This part of an IGBT heat sink passes 100 W to air moving at 4 m/s along Y, with its surface at most 30 K above the air passing it and gaps of at least 2 mm for cleaning; 3,000 are needed a year, each within 160 g, 90 mm in X, 110 mm in Y and 30 mm behind its flat face. Taking the centre of that face as datum, four flattened heat pipes (75 mm long, 7.8 x 3 mm, each within 0.15 mm) lie along X at Y = ±5 and ±15, nearly flush over 0.05 mm of solder but pressed to 2.6 mm under a soldered 42 mm square copper plate, its underside 0.3 mm below the face with 0.15 mm of solder beneath, held within 0.1 mm sideways while the solder is molten. M4 screws at X = ±25.5, Y = ±43.5, driven from the air side on 9 mm washers, each push 75 N toward the plate, and one also earths the part.

Surface within 160 g means thin fins, so the part is skived from 6063-T6 bar: 26 fins of 0.5 x 21.5 mm at 3.1 mm pitch. They give about 1,020 cm² with 2.6 mm gaps. At an estimated 50 W/m²K and 87% fin efficiency they run 23 K above the passing air.

The base is 80 x 98 x 4 mm. Its four milled grooves, 8.1 x 76 mm and 3 mm deep, leave a 1 mm floor, and their 1.5 mm floor corners follow the pipes' round sides. A seat 42.2 mm square and 0.45 mm deep locates the plate, with 2.5 mm corner reliefs for its square corners.

Each screw gets a 13 x 11 mm pocket through four fins, open at the end for a driver, and a 4.8 mm hole. The 3 mm pocket floor sees 75 x 5.5 / (13 x 3² / 6) = 21 MPa, far below yield. Nickel plating lets solder wet the aluminium and keeps the screw seats conductive.

CAD program (CadQuery, mm):

```python
"""Finned base. Origin in the middle of the flat face; the fins hang toward -Z."""

import cadquery as cq

BASE_W = 80
BASE_L = 98
BASE_T = 4
EDGE_BREAK = 0.2
FIN_COUNT = 26
FIN_PITCH = 3.1
FIN_T = 0.5
FIN_H = 21.5
SINK_H = BASE_T + FIN_H
HOLE_D = 4.8
HOLE_PITCH_X = 51
HOLE_PITCH_Y = 87
POCKET_W = 13  # the cutter stays 1 clear of the fins that stand, which may bow
POCKET_L = 11
POCKET_PITCH_X = 16 * FIN_PITCH
POCKET_R = 4.5  # corner radius
POCKET_FLOOR_T = 3
PIPE_COUNT = 4
PIPE_PITCH = 10
PIPE_T = 3  # flattened thickness
GROOVE_L = 76
GROOVE_W = 8.1  # the widest pipe keeps 0.13 of play after plating
GROOVE_DEPTH = PIPE_T
GROOVE_R = PIPE_T / 2  # the floor fits the pipe's round sides
RIM_BREAK = 0.1
GROOVE_YS = [(i - (PIPE_COUNT - 1) / 2) * PIPE_PITCH for i in range(PIPE_COUNT)]
PLATE_SIDE = 42
SEAT_PLAY = 0.1
SEAT_SIDE = PLATE_SIDE + 2 * SEAT_PLAY
SEAT_DEPTH = 0.45
RELIEF_D = 2.5  # clears the plate's square corners
RELIEF_PITCH = SEAT_SIDE - 1.6

base = cq.Workplane("XY").rect(BASE_W, BASE_L).extrude(-BASE_T)

fins = (
    cq.Workplane("XY", origin=(0, 0, -BASE_T))
    .rarray(FIN_PITCH, 1, FIN_COUNT, 1)
    .rect(FIN_T, BASE_L)
    .extrude(-FIN_H)
)

pockets = (
    cq.Workplane("XY", origin=(0, 0, -POCKET_FLOOR_T))
    .rarray(POCKET_PITCH_X, BASE_L, 2, 2)
    .rect(POCKET_W, 2 * POCKET_L)
    .extrude(-SINK_H)
    .edges("|Z")
    .fillet(POCKET_R)
)

base = (
    base.union(fins)
    .cut(pockets)
    .copyWorkplane(cq.Workplane("XY"))
    .rarray(HOLE_PITCH_X, HOLE_PITCH_Y, 2, 2)
    .hole(HOLE_D)
    .faces(">Z")
    .edges()
    .chamfer(EDGE_BREAK)
)

# Pipe grooves
grooves = (
    cq.Workplane("XY")
    .pushPoints([(0, y) for y in GROOVE_YS])
    .slot2D(GROOVE_L, GROOVE_W)
    .extrude(-GROOVE_DEPTH)
)
groove_x = GROOVE_L / 2 + 0.5
groove_y = GROOVE_YS[-1] + GROOVE_W / 2 + 0.5
floors = cq.selectors.BoxSelector(
    (-groove_x, -groove_y, -GROOVE_DEPTH - 0.01),
    (groove_x, groove_y, -GROOVE_DEPTH + 0.01),
)
rims = cq.selectors.BoxSelector(
    (-groove_x, -groove_y, -0.01), (groove_x, groove_y, 0.01)
)
base = base.cut(grooves)
base = base.edges(floors).fillet(GROOVE_R)
base = base.edges(rims).chamfer(RIM_BREAK)

# Plate seat; the grooves' rims are broken in it too
reliefs = (
    cq.Workplane("XY")
    .rarray(RELIEF_PITCH, RELIEF_PITCH, 2, 2)
    .circle(RELIEF_D / 2)
    .extrude(-SEAT_DEPTH)
)
seat = cq.Workplane("XY").rect(SEAT_SIDE, SEAT_SIDE).extrude(-SEAT_DEPTH).union(reliefs)
seat_edges = cq.selectors.BoxSelector(
    (-1, -PLATE_SIDE / 2, -SEAT_DEPTH - 0.01),
    (1, PLATE_SIDE / 2, -SEAT_DEPTH + 0.01),
)
base = base.cut(seat)
base = base.edges("|X").edges(seat_edges).chamfer(RIM_BREAK)

result = base
```
